One hand lever starts, stops and paces the oil-driven table of a grinding machine. It turns this spool in a 40 mm bore.

- Ports of 9.5 mm, all on one side, at these heights above the bore's floor: cylinder exhaust 15, tank 34, cylinder feed 53, pump 72 mm. The floor must stay open to the tank port.
- Lever in the middle: pump shut off, feed open to the tank.
- Up to 35° one way: the pump feeds the cylinder, but not before 6°; the exhaust is throttled finely.
- Up to 35° the other way: feed and exhaust open to the tank, so that the table can be wound by hand.
- 11 L/min at 10 bar; up to 13.3 bar in the exhaust.
- A bush closes the bore from 90 to 102 mm: bore 16 mm, O-ring 12 x 2. No pressure may build up under it.
- The lever block, bore 14 mm, is pressed on from 108.7 to 134.7 mm. A spring washer under it holds the spool up against the bush.
- 30 a year.

Two ring grooves, cut down to 28 mm, keep the pump and tank ports connected at every angle. Four milled slots then do the switching as they pass the ports.

With the lever in the middle, the pump's slot stops about 7° short of the feed port, while another slot overlaps that port by 3° and unloads it. Turned fully the other way, this slot and a fourth open feed and exhaust to the tank.

Speed is set by a notch 2 mm wide, cut as a flat 16.8 mm from the axis. Its depth at the exhaust port grows from nothing at about 8° of lever to nearly 3 mm at 31°, so the flow rises gradually.

An 8 mm bore up the middle and a 3 mm cross hole drain what leaks past the top land, and the fourth slot leads it on to the tank.

I turn it from 42CrMo4, then nitride and grind it to 39.97 mm. The 0.03 mm of clearance is all that seals the ports from each other.

The model, in FreeCAD:

```python
"""Throttle spool, upright and with its lever in the middle. The bore's floor is at z = 598; the ports lie at 180 degrees, toward -X."""

import FreeCAD as App
import Part
from FreeCAD import Vector

X = Vector(1, 0, 0)
Z = Vector(0, 0, 1)
PLAY = 0.04  # running clearance
BED_TOP = 700
LEVER_Z = 719.7
SPOOL_D, SPOOL_ROOT, SPOOL_FLOOR, STEM_D, SPOOL_BUSH_Z = 40, 28, 598, 16, (688, BED_TOP)
SUPPLY_Z = 670
INLET_Z = 651
OUTLET_Z = 632
EXHAUST_Z = 613


def about(middle, width):
    return middle - width / 2, middle + width / 2


def mid(span):
    return (span[0] + span[1]) / 2


def turned(profile):
    """A profile of (radius, z), revolved about the z axis."""
    points = [Vector(r, 0, z) for r, z in profile]
    return Part.Face(Part.makePolygon(points + points[:1])).revolve(Vector(0, 0, 0), Z, 360)


def stepped(start, steps, bore=0, edge=0.5):
    """The profile of a shaft or ring: (diameter, z at which it ends) for each step, with both ends chamfered."""
    profile, z = [], start
    for d, end in steps:
        profile += [(d / 2, z), (d / 2, end)]
        z = end
    first, last = profile[0][0], profile[-1][0]
    return [(bore / 2, start), (first - edge, start), (first, start + edge), *profile[1:-1], (last, z - edge), (last - edge, z), (bore / 2, z)]


def seal_groove(bore, z, play=PLAY, cord=2):
    """The two steps of a shaft that end with the groove of an O-ring at z."""
    return [(bore - play, z - 0.7 * cord), (bore - 1.65 * cord, z + 0.7 * cord)]


def drilled(z, d, depth):
    """A blind hole up from z, with the drill's point."""
    return turned([(0, z), (d / 2, z), (d / 2, z + depth), (0, z + depth + 0.3 * d)])


LAND, LEVER_HALF = SPOOL_D - 0.03, 13
STEM = [(22, SPOOL_BUSH_Z[0]), *seal_groove(STEM_D, mid(SPOOL_BUSH_Z)), (STEM_D - PLAY, LEVER_Z - LEVER_HALF), (14.03, LEVER_Z + LEVER_HALF)]  # its end is pressed into the lever block
THROTTLE_SLOTS, NOTCH_FLOOR = (145, 205, 222, 125), 16.8


def ring_groove(z):
    return [(LAND, z - 5), (SPOOL_ROOT, z + 5)]


def flute(angle, width, z, floor=SPOOL_ROOT / 2, r=0):
    """A slot or flat along a spool."""
    slot = Part.makeBox(SPOOL_D / 2, width, z[1] - z[0], Vector(floor, -width / 2, z[0]))
    if r:
        slot = slot.makeFillet(r, [e for e in slot.Edges if e.BoundBox.XLength > SPOOL_D / 4])
    return slot.rotated(Vector(0, 0, 0), Z, angle)


(supply, unloading, bypass, metering), vent = THROTTLE_SLOTS, SPOOL_BUSH_Z[0] - 3

# in the middle it shuts the supply and unloads the cylinder; seen from above, turned anticlockwise it meters the exhaust, turned clockwise it frees the table for the handwheel
valve = turned(stepped(SPOOL_FLOOR + 0.5, [*ring_groove(OUTLET_Z), *ring_groove(SUPPLY_Z), (LAND, vent - 3), *STEM]))
valve = valve.cut(flute(supply, 10, (INLET_Z - 5, SUPPLY_Z + 4), r=4))  # lets the supply in
valve = valve.cut(flute(unloading, 10, (OUTLET_Z - 4, INLET_Z + 5), r=4))  # opens the inlet to the tank
valve = valve.cut(flute(bypass, 10, (SPOOL_FLOOR - 5, OUTLET_Z + 4), r=4))  # opens the exhaust to the tank
valve = valve.cut(flute(metering, 7, (EXHAUST_Z - 4, OUTLET_Z + 4), r=3))  # leads the metered oil away
valve = valve.cut(flute(metering, SPOOL_D, about(EXHAUST_Z, 2), NOTCH_FLOOR))  # the metering notch
valve = valve.cut(drilled(SPOOL_FLOOR, 8, vent - SPOOL_FLOOR + 1))
valve = valve.cut(Part.makeCylinder(3 / 2, SPOOL_D, Vector(0, 0, vent), X))

result = valve
Part.show(result)
```
